This plate lies on a robot welding transformer and carries a linear slide. Datum: wrist axis, centre line, underside; x runs rearward.

- Transformer: M10 threads at x −125 and 147, y ±37.5; on a longer type the rear pair is at x 249. Two 8 mm dowels at x −125 and 147, y 0, stand 6.5 mm into the plate; on the longer type the rear one is at x 249.
- The front support ends at x −149.
- Two guide blocks, 63 mm wide, centred at x −35 and 203; M5 screws on 40 × 53 mm. They must line up without adjustment.
- A steel stop post, 38 × 10 mm, stands at x −166 to −156. It takes 1,000 N rearward, 46 mm up.
- A spring holder has M5 threads underneath at x −37 and 43, y −42.5, and dowels at x −17 and 28. A grease manifold has M5 threads underneath at x −30 and 6, y 45.5.
- 150 a year.

The post is to be welded on and the M5 threads need strength, so the plate is mild steel, milled from flat bar 20 mm thick: 441 × 105 × 12 mm, and 14.5 mm high over the ledges. It reaches from x −173, under the post, to 268, past the longer transformer's bolts.

The post's push bends the front overhang with 1,000 × 52 = 52 N m, or 21 MPa on the full section. It lifts the overhang, so the bending runs on to the front bolts. There the seats, bolt holes and dowel socket leave a section modulus of 1,390 mm³, and the stress is 37 MPa, still far below the steel's yield point of 225 MPa.

Two ledges, 2.5 mm high, stand on the far side of the blocks. They are cut in one clamping with the deck, so blocks pushed against them are in line. The post gets its own land, 0.5 mm high.

The front dowel enters a round socket and the rear one a slot, so the distance between the transformer's supports may vary. The longer transformer's rear dowel would hold the plate up by 6.5 mm if it found no slot at x 249, so there is a second one there, like the one at x 147: 8.03 mm wide, 11.03 mm long and 7.5 mm deep. The insulating sheet between transformer and plate, 1.5 mm thick, has no hole for that dowel; its designer is asked for one of 11 mm at x 249, y 0, without which the plate still can't lie down on the longer transformer. M10 seats are 27 mm wide, to let a socket spanner in. Holder and manifold are screwed from below, with heads sunk 6 mm.

CAD program (build123d, mm):

```python
"""Slide base."""

from build123d import *

CLEAR = {4: 4.5, 5: 5.5, 6: 6.6, 8: 9.0, 10: 11.0, 12: 13.5}
LEAD_IN = 0.5
PIN_FIT = 0.03  # dowel holes are reamed so much under size where the m6 pin is pressed, and over size where it slides
MOUNT_X = (-125, 147)
TOP_BOLT_Y = 37.5
LOCATOR_D = 8
BASE_X0, BASE_X1, BASE_W, BASE_T, BASE_LAND_L, BASE_LAND_H = -173, 268, 105, 12, 23, 0.5
LONG_CASE = 102  # the spare holes and the spare slot suit the longer transformer
BASE_BOLTS = [(x, s * TOP_BOLT_Y) for x in (*MOUNT_X, MOUNT_X[1] + LONG_CASE) for s in (-1, 1)]
BASE_CBORE_D, BASE_CBORE, UNDER_CBORE_D, UNDER_CBORE = 27, 4, 10, 6
LOCATOR_SOCKET, LOCATOR_SLOT = 7.5, 3  # a hole and two slots under the base take the dowels of either transformer
LEDGE_W = 4
LEDGE_H = 2.5
BLOCK_W = 63
BLOCK_L = 52
BLOCK_X = (-35, 203)
BLOCK_PITCH_X = 40
BLOCK_PITCH_Y = 53
BLOCK_HOLES = [(s * BLOCK_PITCH_X / 2, t * BLOCK_PITCH_Y / 2) for s in (-1, 1) for t in (-1, 1)]
BLOCK_SCREWS = [(x + u, v) for x in BLOCK_X for u, v in BLOCK_HOLES]
ROD_Y = -42.5
HOLDER_SCREWS, HOLDER_DOWELS = [(-37, ROD_Y), (43, ROD_Y)], [(-17, ROD_Y), (28, ROD_Y)]
SLIDE_DOWEL_D = 5
MANIFOLD_X = -12
MANIFOLD_W = 14
MANIFOLD_Y = (BASE_W - MANIFOLD_W) / 2
MANIFOLD_SCREW_X = 18
MANIFOLD_SCREWS = [(MANIFOLD_X + s * MANIFOLD_SCREW_X, MANIFOLD_Y) for s in (-1, 1)]
DOWN = (0, 0, -1)
ON_BASE = (Align.CENTER, Align.CENTER, Align.MIN)


def facing(point, normal):
    """The place on a face at that point, with its z out of the face."""
    return Plane(origin=point, z_dir=normal).location


def locator_sockets():
    with BuildSketch(mode=Mode.PRIVATE) as sockets:
        with Locations((MOUNT_X[0], 0)):
            Circle((LOCATOR_D + PIN_FIT) / 2)
        with Locations((MOUNT_X[1], 0), (MOUNT_X[1] + LONG_CASE, 0)):
            SlotCenterToCenter(LOCATOR_SLOT, LOCATOR_D + PIN_FIT)
    return sockets.sketch


with BuildPart() as base:
    with Locations(((BASE_X0 + BASE_X1) / 2, 0)):
        Box(BASE_X1 - BASE_X0, BASE_W, BASE_T, align=ON_BASE)
    with Locations((BASE_X0 + BASE_LAND_L / 2, 0, BASE_T)):
        Box(BASE_LAND_L, BASE_W, BASE_LAND_H, align=ON_BASE)
    with Locations(*[(x, (BLOCK_W + LEDGE_W) / 2, BASE_T) for x in BLOCK_X]):
        Box(BLOCK_L, LEDGE_W, LEDGE_H, align=ON_BASE)
    extrude(locator_sockets(), LOCATOR_SOCKET, mode=Mode.SUBTRACT)
    with Locations(*[(x, y, BASE_T) for x, y in BASE_BOLTS]):
        CounterBoreHole(CLEAR[10] / 2, BASE_CBORE_D / 2, BASE_CBORE)
    with Locations(*BLOCK_SCREWS):
        Hole(5 / 2)
    with Locations(*[(x, y, BASE_T) for x, y in HOLDER_DOWELS]):
        CounterSinkHole((SLIDE_DOWEL_D - PIN_FIT) / 2, (SLIDE_DOWEL_D - PIN_FIT) / 2 + LEAD_IN, counter_sink_angle=90)
    with Locations(*[facing((x, y, 0), DOWN) for x, y in HOLDER_SCREWS + MANIFOLD_SCREWS]):
        CounterBoreHole(CLEAR[5] / 2, UNDER_CBORE_D / 2, UNDER_CBORE)

result = base.part
```
